Needed: the fixed nut for the gap adjuster of a drum-opening tool, 3,000 a year.

It closes the rear end of a folded steel channel with 2 mm walls, 15 mm wide inside and 19 mm outside, open along one side. Datum: the channel's end face and the screw's axis. The screw is M10 x 1.5, and its thread stops 3.15 mm short of a 12 mm stop collar. That collar must land on your rear face, 16 mm behind the datum, when the screw is fully in. The screw's tip works between 4 and 18.5 mm inside the channel.

The round handle's surface passes 9.75 mm from the axis. The clamp pushes the screw rearward with up to 3.2 kN, so the nut is being pushed out of the channel, and the joint has to carry all of that. The user turns the screw by hand, so it must run freely. Damp sheds.

The load pulls this nut away from the channel, so a shoulder can't hold it and it has to be welded. I turn it from S235, which welds without trouble.

A 14.6 mm plug, 4 mm long, centres it in the 15 mm channel. The 18 mm collar behind leaves a step of 0.5 mm to the channel's outside, where the weld bead lies, and passes the handle with 0.75 mm to spare. From there a cone runs down to a 14 mm neck, 2 mm wider than the screw's stop collar.

The thread runs right through, 20 mm in all. With the screw fully in, 16.9 mm of it still engages. Even if only half of that cylinder carries, shear is 3,200 / (π x 10 x 16.9 / 2) = 12 MPa. It is tapped after welding, since the heat could pull a finished thread out of true.

Bare S235 would rust in a damp shed and bind the screw, so the nut is nickel-plated together with the channel, after tapping. The tap is a 6G, which cuts 0.03 mm wider than the usual 6H and leaves room for the nickel, and the thread is greased before the screw goes in.

The part in FreeCAD (millimetres):

```python
"""Screw sleeve. The channel's closed, threaded end: a turned plug welded in"""

import FreeCAD as App
import Part
from FreeCAD import Vector

SLEEVE_D, SLEEVE_L, SLEEVE_CONE, SLEEVE_PLUG, PLUG_D, COLLAR_D = 14, 16, 4, 4, 14.6, 18
ADJUST_D = 10

bore, plug, collar, neck = ADJUST_D / 2, PLUG_D / 2, COLLAR_D / 2, SLEEVE_D / 2

points = [Vector(r, 0, z) for r, z in [
    (bore, -SLEEVE_PLUG), (plug - 0.5, -SLEEVE_PLUG), (plug, 0.5 - SLEEVE_PLUG), (plug, 0), (collar, 0), (collar, 1),
    (neck, SLEEVE_CONE), (neck, SLEEVE_L - 0.6), (neck - 0.6, SLEEVE_L), (bore, SLEEVE_L),
]]
profile = Part.Face(Part.makePolygon(points + [points[0]]))

result = profile.revolve(Vector(0, 0, 0), Vector(0, 0, 1), 360)
Part.show(result)
```
